A reception robot wears armour, and the largest plate on her lower belly should look like two halves that close in the middle. It lies on a nylon shell whose level sections follow |x/a|^2.4 + |y/b|^2.4 = 1, with a and b of 150 and 62 mm at 905 mm above the floor, 152 and 79 at 945, 152 and 86 at 1,000, 143 and 84 at 1,050, and 123 and 77 at 1,100. Neighbouring ornaments end at heights of 925 and 1,102 mm on the centre line, begin at x ±45 near 984 and at x ±42 near 1,058, and have corners at x ±30, height 946; visitors may press on the plate with 100 N, and 50 are made a year.

The plate has to follow a shell that curves both ways, at 50 a year. A mould for one ornament would never pay, so it is sintered in PA12 and painted silver.

Its back copies the shell with 0.12 mm left for glue. Bonded all over, it passes a hand's push straight to the shell, and 4 mm of thickness, measured front to back, is ample.

The outline runs from 928 to 1,100 mm in height. It is 62 mm wide at the top, 84 mm at its widest and 36 mm near its foot, which leaves a narrow line of shell visible against every neighbour. Corners are rounded by 8 mm.

The two halves are only suggested. A groove 3 mm wide and 1.3 mm deep runs down the middle from 1,096 to 1,008 mm. It leaves 2.7 mm beneath, so the plate stays one piece and there is only one thing to place and glue.

The part in build123d (millimetres):

```python
"""Pelvis plate."""

import math
from bisect import bisect
from functools import cache
from itertools import accumulate
from build123d import *

BOND = 0.12  # glue line under a plate
PELVIS = ((884, -150, 150, -42, 50, 2.4), (905, -150, 150, -62, 74, 2.4), (945, -152, 152, -79, 94, 2.4), (1000, -152, 152, -86, 100, 2.4), (1050, -143, 143, -84, 88, 2.4),
          (1100, -123, 123, -77, 71, 2.4), (1140, -105, 105, -72, 64, 2.4), (1163, -102, 102, -72, 63, 2.4))
PELVIS_PLATE = ((0, 1100), (31, 1100), (36, 1058), (42, 998), (40, 966), (18, 930), (0, 928))
PELVIS_GROOVE = ((1.5, 1096), (1.5, 1008))
Y = Vector(0, 1, 0)
BOTH = (1, -1)


def sin(degrees):
    return math.sin(math.radians(degrees))


def cos(degrees):
    return math.cos(math.radians(degrees))


def symmetric(points):
    """A whole outline from its half at +x."""
    return [*points, *((-x, v) for x, v in reversed(points) if x)]


def outline(points, r=0):
    """A flat face through points, its corners rounded by r where the sides leave room."""
    points, edges, ends = [Vector(p) for p in points], [], []
    for a, b, c in zip(points[-1:] + points, points, points[1:] + points[:1]):
        u, v = (a - b).normalized(), (c - b).normalized()
        angle = u.get_angle(v) / 2
        back = min(r * cos(angle) / sin(angle), 0.48 * (a - b).length, 0.48 * (c - b).length) if angle < 89 else 0
        ends.append((b + u * back, b + v * back))
        edges.append([Edge.make_tangent_arc(b + u * back, -u, b + v * back)] if back else [])
    face = Face(Wire([e for k, arc in enumerate(edges) for e in (*arc, Edge.make_line(ends[k][1], ends[(k + 1) % len(ends)][0]))]))
    return face if face.normal_at().Z > 0 else -face


def prism(points, plane, a, b, r=0):
    """An outline on a plane, from a to b along the plane's normal."""
    return Solid.extrude(plane.offset(a) * outline(points, r), plane.z_dir * (b - a))


def join(*solids):
    add(list(solids), clean=False)


def cut(*solids):
    for solid in solids:
        add(solid, mode=Mode.SUBTRACT, clean=False)


def arch(z, x0, x1, y0, y1, n, side, mid=0.0, count=12):
    """Points at even steps round the front (side -1) or back half of a section. n: 2 an ellipse, 3 full, 6 nearly square."""
    high = (y1 if side > 0 else y0) - mid
    turns = [k * math.pi / 200 for k in range(201)]
    fine = [((x0 + x1) / 2 + (x1 - x0) / 2 * math.copysign(abs(math.cos(t)) ** (2 / n), math.cos(t)), mid + high * (math.sin(t) ** (2 / n) if 0 < k < 200 else 0)) for k, t in enumerate(turns)]
    run = [0, *accumulate(math.dist(a, b) for a, b in zip(fine, fine[1:]))]
    spots = [(bisect(run, s := run[-1] * k / count) - 1, s) for k in range(1, count)]
    points = [fine[0], *([a + (b - a) * (s - run[i]) / (run[i + 1] - run[i]) for a, b in zip(fine[i], fine[i + 1])] for i, s in spots), fine[-1]]
    return [Vector(*p, z) for p in points]


def spline(points, side):
    """The curve through an arch's points, square to the middle plane at both ends."""
    step = ((points[1] - points[0]).length + (points[-1] - points[-2]).length) / 2
    return Edge.make_spline(points, [Y * side * step, Y * -side * step], parameters=list(range(len(points))), scale=False)


def curve(rows, steps=None):
    """A smooth curve through rows that never overshoots them: a function of the way along it, which is the first column unless steps are given."""
    marks = [0, *accumulate(steps)] if steps else [r[0] for r in rows]
    steps = [b - a for a, b in zip(marks, marks[1:])]
    rates = [[(v - u) / h for u, v in zip(a, b)] for a, b, h in zip(rows, rows[1:], steps)]
    slopes = [rates[0], *([2 * p * q / (p + q) if p * q > 0 else 0 for p, q in zip(a, b)] for a, b in zip(rates, rates[1:])), rates[-1]]

    def at(s):
        k = min(max(bisect(marks, s) - 1, 0), len(steps) - 1)
        t, h = min(max((s - marks[k]) / steps[k], 0), 1), steps[k]
        return [(1 + 2 * t) * (1 - t) ** 2 * a + t * (1 - t) ** 2 * h * p + t * t * (3 - 2 * t) * b + t * t * (t - 1) * h * q for a, b, p, q in zip(rows[k], rows[k + 1], slopes[k], slopes[k + 1])]
    return at


def even(rows, count):
    """Rows at even steps along the body's outline: a loft through uneven sections bulges."""
    steps = [math.hypot(b[0] - a[0], max(abs(v - u) for u, v in zip(a[1:5], b[1:5]))) for a, b in zip(rows, rows[1:])]
    along = curve(rows, steps)
    return [along(k * sum(steps) / (count - 1)) for k in range(count)]


def set_in(grid, wall, side):
    """A stack of arches moved inward by wall, square to their surface; the first and the last stay level."""
    out = []
    for k, row in enumerate(grid):
        below, above, moved = grid[max(k - 1, 0)], grid[min(k + 1, len(grid) - 1)], []
        for j, p in enumerate(row):
            across = Y * side if j == 0 else Y * -side if j == len(row) - 1 else row[j + 1] - row[j - 1]
            normal = (across.cross(above[j] - below[j]) * side).normalized()
            if k in (0, len(grid) - 1):
                normal = Vector(normal.X, normal.Y, 0) / max(1 - normal.Z**2, 0.3)
            moved.append(p - normal * wall)
        out.append(moved)
    return out


@cache
def body(rows, wall=0.0, side=0, gap=0.0):
    """A smooth upright solid through rows (z, x0, x1, y0, y1, n), widest at y = 0. wall: set in by so much, or grown if negative.
    side: -1 gives only the front half and 1 only the back, which begin gap from the middle."""
    laid = even(rows, 2 * len(rows) + 2)
    halves = [[spline(row, s) for row in set_in([arch(*r, s, s * gap) for r in laid], wall, s)] for s in ([side] if side else BOTH)]
    return Solid.make_loft([Wire([e[0], Edge.make_line(e[0] @ 1, e[0] @ 0)] if side else e) for e in zip(*halves)])


def half(rows, side=-1):
    return body(rows, 0.0, side)


def patch(solid, points, thick, r=4, turn=0, lift=BOND):
    """An armour plate that lies on a body's front half: its outline as seen from the front, or from turn degrees further round toward +x."""
    view = Plane.XZ.rotated((0, 0, turn))
    core = solid.translate(view.z_dir * (lift + thick)) & prism(points, view, -60, 400, r)
    return max(Compound(core.solids()).cut(solid.translate(view.z_dir * lift)).solids(), key=lambda s: s.center().dot(view.z_dir))


rows = PELVIS
points = symmetric(PELVIS_PLATE)
thick = 4
r = 8
turn = 0
raised = ()
grooves = [symmetric(PELVIS_GROOVE)]

with BuildPart() as plate:
    join(patch(half(rows), points, thick, r, turn))
    for rib in raised:
        join(patch(half(rows), rib, thick + 1, 3, turn, lift=1))
    for groove in grooves:
        cut(patch(half(rows), groove, 3, 1, turn, lift=thick - 1.2))

result = plate.part
```
